Friction lining for a motor's holding brake, carried by a steel disc and squeezed between two flat steel plates. Datum: the axis and the disc's middle plane.

- Disc: 115 mm across, 2.8 thick, with eight 6 mm holes on a 99 circle.
- Clamping force: 1,440 N. The brake must hold at least 35 N m.
- Total thickness over both faces: 8.8 mm, within 0.03, because it helps to set the brake's air gap.
- Four fixed posts outside it leave a circle 121 mm across. A hub 72 mm across turns inside.
- The plates offer flat steel from 76 to 120 mm diameter.
- It holds a standing load and makes only rare emergency stops from 3000 rpm.
- Inside a warm motor, dry. 6,000 a year.

Torque grows with radius, so I go out as far as the posts allow: 120 mm, which leaves 0.5 mm at each. The inside is 86 mm. At the mean radius of 51.5 mm, two faces with a friction of 0.35 hold 2 x 1440 x 0.35 x 0.0515 = 52 N m, and 35 N m still holds at 0.24. The pressure is only 0.26 MPa.

The material is a phenolic friction compound. A weighed charge is pressed round the disc, so both facings are one piece, joined round the rim and through the eight holes. If the bond fails, the plugs take 26 N m from each face at 2.3 MPa.

Separate facings, glued on, would add their own thickness errors. Here both sides are faced after moulding as one part, to 3 mm each side of the disc, and only the total of 8.8 mm counts.

The model, in CadQuery:

```python
"""Brake lining, as finished. Both facings in one, about the disc; stock is what would be left on each face for machining, here none.

z = 0 is the disc's lower face, 1.4 mm below its middle plane.
"""

import math
import cadquery as cq

DISC_T = 2.8
LINING_T = 3
DISC_D, LINING_D, LINING_BORE, ANCHORS, ANCHOR_D, ANCHOR_R = 115, 120, 86, 8, 6, 49.5  # the lining is moulded round the disc and through its holes


def lean(height, angle):
    return height * math.tan(math.radians(angle))


def make_brake_disc():
    return (
        cq.Workplane("XY")
        .circle(DISC_D / 2)
        .polarArray(ANCHOR_R, 0, 360, ANCHORS)
        .circle(ANCHOR_D / 2)
        .extrude(DISC_T)
    )


stock = 0.0

high, inner, outer = LINING_T + stock, LINING_BORE / 2, LINING_D / 2
draft = lean(high, 1.5)
lining = (
    cq.Workplane("XZ")
    .polyline([
        (inner + draft, -high),
        (outer - draft, -high),
        (outer, 0),
        (outer - lean(DISC_T + high, 1.5), DISC_T + high),
        (inner + draft, DISC_T + high),
        (inner, DISC_T),
        (inner, 0),
    ])
    .close()
    .revolve(360, (0, 0, 0), (0, 1, 0))
    .cut(make_brake_disc())
)

result = lining
```
